Heights here are from the shoulder of the pinion that this wheel drives. That pinion turns on a fixed pin. Above its shoulder, 12 teeth of module 0.5 (25 degrees, shift +0.2) are turned down to 6.53 mm and run up to 2.6 mm, with a plain end to 2.8 mm.

The wheel is driven by a steel pinion 9.6 mm away: 11 teeth, module 0.4, 25 degrees, shift +0.2, full teeth from -0.7 to 2.7 mm. It is the third of four reductions in a hobby servo and transmits up to 0.4 N m, reversing, in short stalls.

Another gear turns 0.6 mm below the shoulder, and the housing begins at 3.0 mm. A shaft beside the wheel limits its radius to 7.9 mm. The axes stand in mouldings and scatter by about 0.1 mm. Grease is provided. One per servo, 100,000 servos a year.

Nothing here needs more than a flat disc, which the hob can run straight through.

The centre distance gives 2 x 9.6 / 0.4 - 11 = 37 teeth. A shift of -0.2 balances the pinion's and keeps the tips at 7.72 mm radius, inside the limit.

The teeth carry 0.4 / 0.0074 = 54 N. On a 2.6 mm face that is 54 / (2.6 x 0.4 x 0.4) = 130 MPa at the roots: too much for a plastic gear, comfortable for 7075-T6 aluminium. Hard anodising protects the flanks from the steel pinion.

The disc seats on the shoulder and ends 0.2 mm below the pinion's end, so the pinion takes the thrust and the wheel never rubs on the housing. Its hole is broached to the turned-down teeth, which carry the torque and leave the press fit only to hold the wheel in place.

Each tooth is thinned by 0.09 mm, for the coat and the scatter of the axes.

The part in CadQuery (millimetres):

```python
"""Third wheel."""

import math
import cadquery as cq


class Gear:
    def __init__(self, module, teeth, angle, shift, backlash):
        self.module = module
        self.teeth = teeth
        self.angle = angle
        self.shift = shift
        self.backlash = backlash


PINION_LASH = 0.01
LOADED = (25, 0.2, -0.2)
THIRD_LASH = 0.09
OUTPUT_LASH = 0.09


def mesh(module, pinion, wheel, angle, shift, wheel_shift, lash):
    """A pinion, its wheel and their centre distance."""
    return Gear(module, pinion, angle, shift, PINION_LASH), Gear(module, wheel, angle, wheel_shift, lash), module * (pinion + wheel) / 2


_, THIRD_WHEEL, _ = mesh(0.4, 11, 37, *LOADED, THIRD_LASH)
THIRD_PINION, _, _ = mesh(0.5, 12, 33, *LOADED, OUTPUT_LASH)
THIRD_WHEEL_Z = (33.3, 35.9)


def height(span):
    return round(span[1] - span[0], 3)


def tip_d(gear):
    return gear.module * (gear.teeth + 2 * gear.shift + 2)


def root_d(gear):
    return gear.module * (gear.teeth + 2 * gear.shift - 2.5)


def stub_d(pinion):
    """Where a pinion enters its wheel its teeth are turned down to this, and key it there."""
    return round(pinion.module * (pinion.teeth + 1), 1)


def toothed(gear, outside=None):
    """The outline of a gear with one tooth on +x."""
    angle, pitch = math.radians(gear.angle), gear.module * gear.teeth / 2
    base, root, tip = pitch * math.cos(angle), root_d(gear) / 2, (outside or tip_d(gear)) / 2
    thickness = gear.module * (math.pi / 2 + 2 * gear.shift * math.tan(angle)) - gear.backlash

    def polar(r, a):
        return (r * math.cos(a), r * math.sin(a))

    def flank(r, side, turn):
        roll = math.acos(min(base / r, 1))
        half = thickness / 2 / pitch + math.tan(angle) - angle - math.tan(roll) + roll
        return polar(r, turn + side * half)

    foot, step = root + gear.module / 4, 2 * math.pi / gear.teeth
    radii = [foot + (tip - foot) * k / 4 for k in range(5)]
    outline = cq.Workplane("XY").moveTo(*flank(foot, -1, 0))
    for k in range(gear.teeth):
        turn = k * step
        outline = (
            outline
            .spline([flank(r, -1, turn) for r in radii[1:]], includeCurrent=True)
            .threePointArc(polar(tip, turn), flank(tip, 1, turn))
            .spline([flank(r, 1, turn) for r in radii[-2::-1]], includeCurrent=True)
            .threePointArc(polar(root, turn + step / 2), flank(foot, -1, turn + step))
        )
    return outline.close()


gear = THIRD_WHEEL
width = height(THIRD_WHEEL_Z)
pinion = THIRD_PINION

wheel = toothed(gear).extrude(width)
result = wheel.cut(toothed(pinion, stub_d(pinion)).extrude(width))
```
